Please design the piece that closes the top of a lift table's rest post. When the table is down, the loaded deck lands on four of these, about 3 kN on each. For transport an eyebolt is screwed into each one from above, and the whole 290 kg table hangs from them; allow for two of the four taking all of it, so 1.4 kN each.

Datum is the post's vertical centre line. The post is steel tube, 50 x 30 mm outside, with 2.5 mm walls and 5 mm corner radii. It is cut to suit your thickness. The deck's underside is flat, with a 22 mm hole on the centre line for the M10 eyebolt. Once the post is closed, nobody can reach inside it. Dry indoor use. We need 2000 a year.

The loads are small; the thread decides the thickness. With no way to hold a nut inside the post, the cap itself must carry the M10. Plate 8 mm thick gives just over five turns of 1.5 mm pitch, ample for 1.4 kN.

It is mild steel S235, which welds readily to the tube. The outline is 52 x 32 mm, 1 mm over the post all round, with 3 mm corners. That covers all four walls, so the landing load goes straight down into them and doesn't bend the plate. A flat outline is a laser job at 2000 a year. The hole is drilled and tapped after welding, so that heat and spatter can't spoil the thread. The top stays plain, as the deck lands on it.

The model, in CadQuery:

```python
"""Post cap."""

import cadquery as cq

POST_L = 30
POST_W = 50
POST_CAP_T = 8
POST_CAP_OVER = 1
length = POST_L + 2 * POST_CAP_OVER
width = POST_W + 2 * POST_CAP_OVER
thickness = POST_CAP_T
radius = 3
holes = [(0, 0, 10)]

result = (
    cq.Workplane("XY")
    .rect(length, width)
    .extrude(thickness)
    .edges("|Z")
    .fillet(radius)
)
for x, y, d in holes:
    result = result.cut(
        cq.Workplane("XY").center(x, y).circle(d / 2).extrude(thickness)
    )
```
